A countertop brewer's head rides on a telescoping post. This part is half of the fixed inner post; two alike, one turned half a turn about the post's axis, make the whole.

Datum: post axis at the foot plane, x forward, z up.

- The sliding outer post measures 202 (x) by 201 mm inside. Raised, it covers only what lies above z = 236. Lowered, its top closes at z = 299.
- Push-in nylon glides run between the posts: 6 mm hole, head 11 x 1.5 mm.
- A plastic base below takes M4 screws at (±55, −88) and (88, ±55).
- A ledge 30 mm deep is welded inside, its top at z = 295. It lies along the sides from x = 60 to 89 and along the front wall over y = ±70. It brings 210 N down and 23 N m of forward nodding, from the head's 130 N and a pull of 80 N on its faucet.
- Sockets must pass up through the foot at (79, 0), 26 mm across, and at (79, ±38), 18 mm across.
- Steam and daily wiping.
- Our brake can't fold a closed box.
- 6,000 a year.

The post has to be open for folding yet stiff once closed, so each half has one side, one end wall and an 18 mm lap. The lap is set in by one thickness and lies inside the other half's end wall for spot welding. I use 1 mm 304 sheet, laser cut. The foot flanges are folded first, then the two corners of 8 mm outside radius.

The finished post is 198 x 197 mm, which leaves 2 mm to the outer post. The 1.5 mm glides take up all but 0.5 mm of that. Their rows stand at z = 243 and 289, as far apart as the covered zone allows: the lowest glide's edge is at 237.5. On the end walls they sit 18.5 mm from the corners, where the wall is stiff. On the sides they sit 44 mm from them, as the ledge takes up the wall from x = 60. The lap has 8 mm holes to clear the other half's glides.

Two 20 mm flanges turn inward at the foot and carry clinch nuts in 5.4 mm holes. Half-round cuts of 28 and 20 mm let the sockets past.

The model, in FreeCAD:

```python
"""Inner column."""

import FreeCAD as App
import Part
from FreeCAD import Vector

T, PLATE = 1, 2  # stainless sheet and plate; bends have one thickness of inside radius
HALF, CORNER, LAP = 101.5, 8, 18  # half width, rounded corners, spot-welded laps
BASE_Z = 50
COLUMN_X = 102
HEAD_Z = 350
GAP = 2  # between the columns
INNER_X, INNER_Y, INNER_H = COLUMN_X - T - GAP, HALF - T - GAP, HEAD_Z - T - GAP - BASE_Z
FOOT_SCREWS = [(-55, -88), (55, -88), (88, -55), (88, 55)]  # in each inner half
GLIDE_X = 55
GLIDE_Y = 80
GLIDE_ROWS = (293, 339)
ROD_X = 181
POLE_Y = 38

X, Y, Z = Vector(1, 0, 0), Vector(0, 1, 0), Vector(0, 0, 1)


def profile(steps):
    """A closed face from (point, centre) steps: a quarter arc leads to the point, or a line if centre is None."""
    edges = []
    start = steps[-1][0]
    for end, centre in steps:
        if centre is None:
            edges.append(Part.LineSegment(start, end).toShape())
        else:
            out = (start + end) * 0.5 - centre
            out.normalize()
            middle = centre + out * start.distanceToPoint(centre)
            edges.append(Part.Arc(start, middle, end).toShape())
        start = end
    return Part.Face(Part.Wire(edges))


def flange(span, reach, t=T):
    """A bend and its flange along x: the wall comes from above, the flange reaches to +y over z = 0."""
    x = -span / 2
    centre = Vector(x, 2 * t, 2 * t)
    return profile([
        (Vector(x, 0, 3 * t), None),
        (Vector(x, 0, 2 * t), None),
        (Vector(x, 2 * t, 0), centre),
        (Vector(x, reach, 0), None),
        (Vector(x, reach, t), None),
        (Vector(x, 2 * t, t), None),
        (Vector(x, t, 2 * t), centre),
        (Vector(x, t, 3 * t), None),
    ]).extrude(Vector(span, 0, 0))


def drill(axis, places, d):
    """Holes through the sheet at these places, along an axis."""
    return [Part.makeCylinder(d / 2, 2 * PLATE, Vector(*p) - axis * PLATE, axis) for p in places]


left = T - INNER_X  # outside of the lap
z = 2 * T
right_centre = Vector(INNER_X - CORNER, CORNER - INNER_Y, z)
left_centre = Vector(left + CORNER, CORNER - INNER_Y, z)
half = profile([
    (Vector(INNER_X, INNER_Y - CORNER, z), None),
    (Vector(INNER_X, CORNER - INNER_Y, z), None),
    (Vector(INNER_X - CORNER, -INNER_Y, z), right_centre),
    (Vector(left + CORNER, -INNER_Y, z), None),
    (Vector(left, CORNER - INNER_Y, z), left_centre),
    (Vector(left, CORNER + LAP - INNER_Y, z), None),
    (Vector(left + T, CORNER + LAP - INNER_Y, z), None),
    (Vector(left + T, CORNER - INNER_Y, z), None),
    (Vector(left + CORNER, T - INNER_Y, z), left_centre),
    (Vector(INNER_X - CORNER, T - INNER_Y, z), None),
    (Vector(INNER_X - T, CORNER - INNER_Y, z), right_centre),
    (Vector(INNER_X - T, INNER_Y - CORNER, z), None),
]).extrude(Vector(0, 0, INNER_H - 2 * T))

side_flange = flange(136, 20)
side_flange.translate(Vector(0, -INNER_Y, 0))
end_flange = flange(136, 20)
end_flange.rotate(Vector(0, 0, 0), Z, 90)
end_flange.translate(Vector(INNER_X, 0, 0))
half = half.multiFuse([side_flange, end_flange]).removeSplitter()

rows = [z - BASE_Z for z in GLIDE_ROWS]
holes = (
    drill(Z, [(x, y, 0) for x, y in FOOT_SCREWS], 5.4)
    + drill(Z, [(ROD_X - COLUMN_X, 0, 0)], 28)  # sockets reach the stop nuts and bolts through these
    + drill(Z, [(ROD_X - COLUMN_X, y, 0) for y in (-POLE_Y, POLE_Y)], 20)
    # four glides on a half's side, then four on its end wall
    + drill(Y, [(s * GLIDE_X, -INNER_Y, z) for s in (-1, 1) for z in rows], 6)
    + drill(X, [(INNER_X, s * GLIDE_Y, z) for s in (-1, 1) for z in rows], 6)
    + drill(X, [(left, -GLIDE_Y, z) for z in rows], 8)  # the lap clears the other half's glides
)
half = half.cut(holes).removeSplitter()

result = half
Part.show(result)
```
